Two air paths of a pump head, one under pressure and one under vacuum, lie open side by side under a flat cover. One seal between head and cover must keep them apart and both tight to the outside. Centre of the head is the datum.

- Cover: 99.2 mm diameter, in a 99.8 mm recess.
- Five round metal stops on the cover, 6.4 mm in diameter, hold it 1.2 mm off the head. They stand at (−3, 0) and (±30.5, ±30.5), and the screws pass through them.
- The head's land round each stop has a radius of 5.6 mm. The wall between the paths is 5 mm wide.
- Air must pass to the gauges at (0, 39.5) and (0, −39.5).
- Up to 5.3 bar between the two sides, 80 °C, air only.
- It is lifted out and refitted when filters are washed.
- Yearly need: 10,000.

The stops fix the gap at 1.2 mm, so the sheet's thickness sets the squeeze: 1.5 mm gives 20%, enough to seal without crushing. Neoprene suits warm air and can be refitted. A flat shape cut from sheet needs only a steel-rule die.

The outline is a 99.2 mm disc, like the cover. It stays whole over the rooms and channels, and has just two 6 mm holes for the gauge passages.

Openings for the stops are 6.8 mm wide, 0.2 mm clear all round, which leaves 2.2 mm of sealing land about each. The four outer ones run out to the rim as notches; closed holes would leave a 3 mm strip outside them that seals nothing. The middle hole is 3 mm off centre with its stop, so a gasket turned by half a turn does not go on.

The part in build123d (millimetres):

```python
"""Gasket."""

from build123d import *

POCKET_Y = -39.5
GASKET_T = 1.5
GASKET_PORT = 6
COVER_R = 49.6
COVER_BOLT = 30.5
COVER_SCREWS = [(-3, 0)] + [(x, y) for x in (-COVER_BOLT, COVER_BOLT) for y in (-COVER_BOLT, COVER_BOLT)]  # one is off centre, so that cover and gasket fit one way only
STOP_ROOM = 6.8
CUT = Mode.SUBTRACT

with BuildPart() as gasket:
    with BuildSketch():
        Circle(COVER_R)
        with Locations(COVER_SCREWS[0]):
            Circle(STOP_ROOM / 2, mode=CUT)
        with PolarLocations(COVER_R, 4, 45):
            SlotCenterToCenter(2 * (COVER_R - COVER_BOLT * 2 ** 0.5), STOP_ROOM, mode=CUT)
        with GridLocations(0, 2 * POCKET_Y, 1, 2):  # to the gauges and regulators
            Circle(GASKET_PORT / 2, mode=CUT)
    extrude(amount=GASKET_T)

result = gasket.part
```
